- Front handle of a drive tray: it levers the drive into and out of its connector. 200,000 a year, indoors.
- Axes (mm): x right from the tray's centreline, y back from the front plane, z from mid-height.
- Hinge: pin 2.5 diameter at x −52.6, y 6.4, through a post 25 high. On the post's front, at z 0, a boss 4.6 across stands out to y 1.8, and a 3 mm button on it to y 1.5. Wanted play along y: 0.8; a spring takes it up, forward, with 11 N.
- Bay's fixed edge: x beyond −57, y 5.8 to 8.8, full height. Push on either face: 25 N at top and bottom.
- Stop at 53° open: two lands parallel to the handle, 6.9 from the pin axis, 4 to 10 along, at z ±9.5 to ±12; 180 N each.
- Latch: slides along x at the free end; neck 18.6 high. Its spring, 5 across, pushes left from x 32.4 at y 5.7, 7.2 long; a 3 mm peg runs through it. Two arms, 17 apart, hook behind the spring's seat at x 24.2 and keep the latch on.
- Height available: ±16.

Small prongs under 25 N each call for metal. I press the handle from 1 mm stainless 304 in a progressive die and tumble it.

It is a channel 28 mm high, whose flanges pass above and below the post. Each flange ends in a fork with a 4.6 mm gap for the 3 mm edge. The rear prong is 2.5 mm deep and loaded 4.7 mm out: 118 N·mm on 1.04 mm³, or 113 MPa. The eyes are 2.7 mm wide and 3.5 mm long, which gives 1 mm of play: the 0.8 wanted and the pin's 0.2 of clearance. Small pips, 0.4 mm high, ride on the post's ends.

A lip turned in from each flange, 3.7 mm high, meets its land, so the prongs take no stop load. 

At the free end a cut-out 19 mm high guides the latch's neck with 0.4 mm of play. A tab bent back at x 25.2 seats the latch's spring, and its 3.7 mm hole lets the peg through. The tab is 16.6 mm high, to fit between the latch's arms.

CAD program (FreeCAD, mm):

```python
"""Lever."""

import math

import FreeCAD as App
import Part
from FreeCAD import Vector

DRIVE_W = 101.6
DRIVE_PLAY = 0.2
INNER = DRIVE_W / 2 + DRIVE_PLAY
RAIL_T = 3.2
RAIL_X = INNER + RAIL_T / 2
PIVOT_X = -RAIL_X
PIVOT_Y = 6.4
LEVER_T, LEVER_R, LEVER_H, LEVER_DEPTH = 1, 1, 28, 13.2
LEVER_START, LEVER_END = -52.5, 49
MID, BEND = LEVER_H / 2, LEVER_R + LEVER_T
FORK_ROOT, FORK_FRONT, FORK_BACK, FORK_DEPTH = -55.3, 4.9, 9.5, 12
FRONT_TIP, FRONT_PRONG_W, BACK_TIP, CAM_START, CAM_RISE = -59.7, 2.4, -61, -57.5, 1
STOP_X, STOP_ROOT, STOP_H = (-48.5, -25.5), 11.4, 3.7  # each flange's return lip, which meets its land at 53° open
RELIEF, RELIEF_W = 0.5, 1.2  # notches beside the lips
FORK = [(LEVER_START, FORK_FRONT - FRONT_PRONG_W, 0.4), (FRONT_TIP, FORK_FRONT - FRONT_PRONG_W, 1.1), (FRONT_TIP, FORK_FRONT, 1.1),
        (FORK_ROOT, FORK_FRONT, 0.8), (FORK_ROOT, FORK_BACK, 0.8), (CAM_START, FORK_BACK, 3), (BACK_TIP, FORK_BACK - CAM_RISE, 1),
        (BACK_TIP, FORK_DEPTH, 2), (STOP_X[0] - RELIEF_W, FORK_DEPTH, 0.5), (STOP_X[0] - RELIEF_W, STOP_ROOT - RELIEF, 0.5)]  # x, y, corner radius
FLANGE = [(STOP_X[1] + RELIEF_W, STOP_ROOT - RELIEF, 0.5), (STOP_X[1] + RELIEF_W, LEVER_DEPTH, 1), (LEVER_END, LEVER_DEPTH, 2)]
EYE_D, EYE_FLOAT, BOSS_NOTCH_R = 2.7, 0.8, 3.3  # the opening spring loads the oblong eyes, and so keeps the latched tray home
PIP_X, PIP_Y, PIP_D, PIP_H = -50, 3.9, 1.6, 0.4
CUTOUT_H, TAB_X, TAB_H, TAB_HOLE_D = 19, 25.2, 16.6, 3.7  # cut-out and spring tab under the latch
TAB_END = 9.5
PEG_Y = 5.7

YZ = App.Rotation(Vector(1, 1, 1), 120)  # turns x, y, z to y, z, x


def sheet_section(start, corner, end):
    """The section of a sheet bent square: along x from start to the outside corner, then along y to end."""
    x, y = corner
    dx, dy = math.copysign(1, start - x), math.copysign(1, end - y)

    def bend_point(radius):
        reach = BEND - radius / math.sqrt(2)
        return Vector(x + dx * reach, y + dy * reach, 0)

    outer = [Vector(start, y, 0), Vector(x + dx * BEND, y, 0), Vector(x, y + dy * BEND, 0), Vector(x, end, 0)]
    inner = [
        Vector(x + dx * LEVER_T, end, 0),
        Vector(x + dx * LEVER_T, y + dy * BEND, 0),
        Vector(x + dx * BEND, y + dy * LEVER_T, 0),
        Vector(start, y + dy * LEVER_T, 0),
    ]
    edges = [
        Part.LineSegment(outer[0], outer[1]),
        Part.Arc(outer[1], bend_point(BEND), outer[2]),
        Part.LineSegment(outer[2], outer[3]),
        Part.LineSegment(outer[3], inner[0]),
        Part.LineSegment(inner[0], inner[1]),
        Part.Arc(inner[1], bend_point(LEVER_R), inner[2]),
        Part.LineSegment(inner[2], inner[3]),
        Part.LineSegment(inner[3], outer[0]),
    ]
    return Part.Face(Part.Wire([edge.toShape() for edge in edges]))


def rounded_plate(corners, first, last):
    """A flange plate from first to last through corners, each x, y and its radius."""
    points = [first, *[corner[:2] for corner in corners], last, first]
    outline = Part.makePolygon([Vector(x, y, MID - LEVER_T) for x, y in points])
    plate = Part.Face(outline).extrude(Vector(0, 0, LEVER_T))
    for x, y, radius in corners:
        middle = Vector(x, y, MID - LEVER_T / 2)
        edge = min(plate.Edges, key=lambda e: e.CenterOfMass.distanceToPoint(middle))
        plate = plate.makeFillet(radius, [edge])
    return plate


flange = rounded_plate(FORK + FLANGE, (LEVER_START, BEND), (LEVER_END, BEND))
eye_r, eye_low, eye_z = EYE_D / 2, PIVOT_Y - EYE_FLOAT, MID - LEVER_T
eye_corners = [
    Vector(PIVOT_X + eye_r, PIVOT_Y, eye_z),
    Vector(PIVOT_X - eye_r, PIVOT_Y, eye_z),
    Vector(PIVOT_X - eye_r, eye_low, eye_z),
    Vector(PIVOT_X + eye_r, eye_low, eye_z),
]
eye_outline = Part.Wire([
    Part.Arc(eye_corners[0], Vector(PIVOT_X, PIVOT_Y + eye_r, eye_z), eye_corners[1]).toShape(),
    Part.LineSegment(eye_corners[1], eye_corners[2]).toShape(),
    Part.Arc(eye_corners[2], Vector(PIVOT_X, eye_low - eye_r, eye_z), eye_corners[3]).toShape(),
    Part.LineSegment(eye_corners[3], eye_corners[0]).toShape(),
])
eye = Part.Face(eye_outline).extrude(Vector(0, 0, LEVER_T))
# pip that rides on the post's end
pip = Part.makeCylinder(PIP_D / 2, PIP_H, Vector(PIP_X, PIP_Y, MID - LEVER_T - PIP_H))
flange = flange.cut(eye).fuse(pip).cut(pip.translated(Vector(0, 0, LEVER_T)))

# return lip
lip = sheet_section(STOP_ROOT - RELIEF, (STOP_ROOT + BEND, MID), MID - STOP_H).extrude(
    Vector(0, 0, STOP_X[1] - STOP_X[0])
)
lip.Placement = App.Placement(Vector(STOP_X[0], 0, 0), YZ)

# half of the web, with its bend into the flange
web = sheet_section(BEND + RELIEF, (0, MID), 0).extrude(Vector(0, 0, LEVER_END - LEVER_START))
web.Placement = App.Placement(Vector(LEVER_START, 0, 0), YZ)

half = flange.fuse(lip).fuse(web).removeSplitter()
lever = half.fuse(half.mirror(Vector(0, 0, 0), Vector(0, 0, 1))).removeSplitter()

tab_start = TAB_X - BEND - RELIEF
cutout = Part.makeBox(LEVER_END - tab_start, LEVER_T, CUTOUT_H, Vector(tab_start, 0, -CUTOUT_H / 2))
boss_notch = Part.makeCylinder(BOSS_NOTCH_R, LEVER_T, Vector(LEVER_START, 0, 0), Vector(0, 1, 0))
lever = lever.cut(cutout).cut(boss_notch)

tab = sheet_section(tab_start, (TAB_X, 0), TAB_END).extrude(Vector(0, 0, TAB_H))
tab.translate(Vector(0, 0, -TAB_H / 2))
tab_hole = Part.makeCylinder(TAB_HOLE_D / 2, LEVER_T, Vector(TAB_X - LEVER_T, PEG_Y, 0), Vector(1, 0, 0))

result = lever.fuse(tab).cut(tab_hole).removeSplitter()
Part.show(result)
```
